Four fingers in a ring pull the BT40 tool into our milling spindle; that makes 1,600 a year.

Zero is the edge where the pull stud's 45° shoulder meets its 15 mm knob, tool clamped; plus is rearward.
- Stud: 10 mm neck ahead of the shoulder.
- Shaft: 25 mm bore from −4.9 mm rearward. Ahead of it a 45° ramp opens into a 31 mm chamber, from −7.9 to −22.8 mm.
- Core: the fingers hang on its 15.3 mm head, which ends at 29 mm. Behind it is a 9.5 mm neck up to 40 mm. Pins of 3 mm stand between the fingers.
- Garter spring: 2 mm coil, 20 mm inside, 10 N, at 35.5 mm. It must tip the fingers open.

Core and fingers move 5 mm forward to release, and the knob must then pass. Without a tool they move 1.5 mm rearward. The four share 8,800 N for a million changes. The closed set must pass a 25.3 mm throat.

Each finger is a double hook: one end behind the stud's knob, the other behind the core's head. The four are turned as one ring of 42CrMo4, hardened, ground, and split by wire, so they match. The 3.2 mm slits leave room for the 3 mm pins.

A finger carries 2,200 N. The shank is thinnest just behind the front hook, where 26 mm² gives 85 MPa of tension. The hooks' offset adds bending, so a pull test must confirm it. The rear hook has a 0.6 mm radius at its root.

The front pad, 24.9 mm across the ring, is held shut by the 25 mm bore. With a tool clamped only 1.3 mm of it lies inside. Behind the pad the ring narrows to 20 mm, so that the finger can tip in the bore's mouth once the pad reaches the chamber.

The heel widens to 24.5 mm. It can move out only 0.25 mm, while the hook overlaps the head by 2.15 mm. The garter groove lies behind the tipping edge, so the spring opens the front.

The part in build123d (millimetres):

```python
"""Gripper finger."""

from build123d import *

RUN = 0.05
STUD_KNOB = 15
GRIP_BORE = 25
FINGER_D = 20
HOOK_D = 11
FINGER_BORE = 15.4
SLIT_W = 3.2
FINGER_FROM = -7
PAD_END = -3.6
PIVOT_AT = 29
FINGER_TO = 39
ROOT_R = 0.6
HEEL_D, HEEL_AT = 24.5, 27  # the shank thickens toward the heel, which rides in the shaft's bore and keeps the rear hook behind the core's head
GARTER_D = 20
GARTER_AT = 35.5
GARTER_W = 3.15
PAD_D = GRIP_BORE - 2 * RUN
FINGER = ([(PAD_D, FINGER_FROM, 0.8), (PAD_D, PAD_END), (FINGER_D, PAD_END + (PAD_D - FINGER_D) / 2), (HEEL_D, HEEL_AT), (HEEL_D, FINGER_TO, 0.3)],
          [(HOOK_D, FINGER_FROM, 2.5), (HOOK_D, (HOOK_D - STUD_KNOB) / 2), (FINGER_BORE, (FINGER_BORE - STUD_KNOB) / 2), (FINGER_BORE, PIVOT_AT),
           (HOOK_D, PIVOT_AT), (HOOK_D, FINGER_TO, 2.5)])


def section(outside, inside, roots=()):
    """Half the section of a turned piece; roots are the corners that have a radius."""
    corners = outside + inside[::-1]
    with BuildSketch(Plane.XZ) as half:
        Polygon(*[(d / 2, z) for d, z, *_ in corners], align=None)
        for d, z, size in [corner for corner in corners if len(corner) == 3]:
            chamfer(half.vertices().sort_by_distance((d / 2, z))[0], size)
        for d, z in roots:
            fillet(half.vertices().sort_by_distance((d / 2, z))[0], ROOT_R)
    return half.sketch


def groove(face_d, floor_d, width, middle):
    with Locations((0, 0, middle)):
        ring = Cylinder(max(face_d, floor_d) / 2, width, mode=Mode.PRIVATE) - Cylinder(min(face_d, floor_d) / 2, width, mode=Mode.PRIVATE)
    add(ring, mode=Mode.SUBTRACT)


with BuildPart() as finger:
    revolve(section(*FINGER, roots=[(FINGER_BORE, PIVOT_AT)]), Axis.Z)
    groove(HEEL_D, GARTER_D, GARTER_W, GARTER_AT)
    for side in (1, -1):  # one quarter of the slit ring
        split(bisect_by=Plane((0, 0, 0), z_dir=(1, side, 0)).offset(SLIT_W / 2))

result = finger.part
```
